Each front leg of a folding chair is a steel tube, 22 mm outside with a bore of 20.1 to 20.3 mm, and needs stiffening from within around the seat pivot. The leg stands at 60 degrees, and its ground contact is 451 mm down the leg from the pivot and pushes up with 833 N. A stop presses on the leg 144 mm above the pivot with 1,500 N. The leg is straight from 411 mm below the pivot to its open end 309 mm above. A bolt with an 8.5 to 8.7 mm knurled neck crosses it at the pivot, and a 6.3 mm rivet 54 mm above. The yearly need is 200,000 pieces.

At the pivot the moment is 833 N × 225.5 mm = 188 N·m. The leg alone has a section modulus of 302 mm³ and would see 620 MPa, far above the 355 MPa of S355. A 20 × 1.5 mm tube of the same steel inside it brings the stress down to about 300 MPa, bolt hole included.

The liner only needs to reach where the bare leg copes. That is 250 mm below the pivot, where 84 N·m gives 277 MPa, and 85 mm above it, where the stop's 1,500 N on a 59 mm arm gives about 290 MPa. It is therefore 335 mm long.

Its outside is held to 19.85 to 20.05 mm, so even the tightest pair slides with 0.05 mm to spare. It is sawn from tube ordered to that size, fixed in the leg and drilled together with it: 8.4 mm for the bolt's neck, which bites into both walls, and 6.7 mm for the rivet.

CAD program (CadQuery, mm):

```python
"""Leg liner."""

import cadquery as cq

TUBE = 22
LINER, LINER_WALL = 20, 1.5  # tube that lies inside the front legs where they are bent most
LEG_LINER = (-250, 85)
AB = 54
RIVET_HOLE = 6.7
SHOULDER_HOLE = 8.4
LEG_HOLES = [(0, SHOULDER_HOLE), (AB, RIVET_HOLE)]  # from the seat pivot, up the leg
ends = LEG_LINER
holes = LEG_HOLES

tube = (
    cq.Workplane("YZ", origin=(ends[0], 0, 0))
    .circle(LINER / 2)
    .circle(LINER / 2 - LINER_WALL)
    .extrude(ends[1] - ends[0])
)
for x, hole in holes:
    tube = tube.cut(
        cq.Workplane("XZ").center(x, 0).circle(hole / 2).extrude(TUBE / 2, both=True)
    )

result = tube
```
